A battery cable's current enters a sealed contactor through this part, which is also the fixed contact inside. Take the inner face of the plastic roof as zero. The roof is 4.2 mm thick here, with an 8.1 mm hole, and an 8 x 1 mm O-ring lies in a 10.7 mm recess in its inner face. Outside come a 1.6 mm washer, a lug up to 3 mm thick, a 2 mm lock washer and a 4.8 mm 5/16-24 UNF nut, tightened to 5.1 N m. Inside, a copper disc of 13 mm radius, its axis 15 mm away, rises to meet the contact face 4 mm below zero with 7 N. The room inside is 43 mm across, centred on the disc. A collar 3 mm deep hangs from the roof round the part's head, 0.1 mm clear of it, and takes the spanner's torque. It carries 150 A, and 350 A for 2 s; the nut may come off without the part dropping in. 400,000 a year.

Copper, cold headed with a rolled thread, serves as conductor and contact in one piece. The thread's root is about 35 mm², so 150 A makes 4.3 A/mm². The nut's pull, 5,100 / (0.2 × 7.94) = 3.2 kN, puts 93 MPa on it.

The head is 18 x 12 mm and 4 mm thick. Its oblong shape lets the housing stop it from turning, and it overlaps the disc by 4 mm. Outside the O-ring recess 97 mm² bear on the plastic, at 33 MPa.

A knurled neck, 8.13 mm by 3.5 mm, presses into the 8.1 mm hole and keeps the stud in place without its nut. The thread starts at 4.5 mm, just outside the roof. The washers, lug and nut end at 15.6 mm, and the 19.5 mm shank leaves 3.9 mm above them.

The model, in CadQuery:

```python
"""Power stud. The underside of the head is the fixed contact."""

import cadquery as cq

power_d = 7.94
power_l = 19.5
power_hole = 8.1
power_head_w, power_head_l, power_head_h, power_head_r = 18, 12, 4, 5.8
knurl_fit = 0.03  # of the studs' knurled seats in plastic; the knurls are drawn plain
power_neck_d, power_neck_l = power_hole + knurl_fit, 3.5  # pressed in, so that the stud stays when its nut comes off for the cable lug
power_tip = 0.8

stud = (
    cq.Workplane("XY")
    .rect(power_head_w, power_head_l)
    .extrude(-power_head_h)
    .edges("|Z")
    .fillet(power_head_r)
    .faces(">Z")
    .workplane()
    .circle(power_neck_d / 2)
    .extrude(power_neck_l)
    .faces(">Z")
    .workplane()
    .circle(power_d / 2)
    .extrude(power_l - power_neck_l)
    .faces(">Z")
    .edges()
    .chamfer(power_tip)
)

result = stud
```
